When someone leans on the battery of our classroom robot, the top deck must not sag onto the electronics. Please design the post that stands between the decks at two places near the rear.

The decks are 2 mm thick with 35 mm between them. At each place both have a slot 10.3 mm long and 3.3 mm wide, running fore and aft. From the slot's centre, a USB socket begins 11 mm forward and a power jack 8.7 mm rearward at one place. At the other, a circuit board's edge is 2.4 mm to the side. Screws elsewhere already clamp the decks together.

One post may have to take the full 50 N of a hand. Pupils fit it by hand before the top deck goes on, and it mustn't fall out afterwards. That makes 4,000 posts a year.

The decks are already clamped, so this post needs no screw. A tab at each end, trapped in its slot, is enough.

I laser-cut it from extruded acrylic, nominally 3 mm and gauged at 2.9 to 3.2 mm so that it enters the 3.3 mm slots. The body is 14 mm wide and 35 mm high. That leaves 4 mm to the USB socket, 1.7 mm lengthwise to the jack and 0.9 mm to the board's edge.

The tabs are 10 mm wide and 2 mm long, so they end flush with the decks, and their corners have 0.3 mm chamfers for easy entry. The shoulders beside them carry the load. Outside the 10.3 mm slot, 3.7 mm of width bears on the deck: 50/(3.7 × 2.9) = 4.7 MPa. Buckling needs about 700 N at the thinnest sheet, so the post could be narrower for strength; the width is there for the shoulders.

CAD program (CadQuery, mm):

```python
"""Rear strut, drawn lying flat: x runs fore and aft, y up and z through the sheet from one face.

The slots' centre is at x = 0, z = 1.5, and y = 0 is midway between the decks."""

import cadquery as cq

DECK_T, WALL_T, WALL_H = 2, 3, 35
TAB_L = 10
TAB_LEAD = 0.3
STRUT_L = 14

# A wall with its tabs on the upper and the lower edge
tabs = (
    cq.Workplane("XY")
    .box(TAB_L, WALL_H + 2 * DECK_T, WALL_T, centered=(True, True, False))
    .edges("|Z")
    .chamfer(TAB_LEAD)
)
strut = (
    cq.Workplane("XY")
    .box(STRUT_L, WALL_H, WALL_T, centered=(True, True, False))
    .union(tabs)
)

result = strut
```
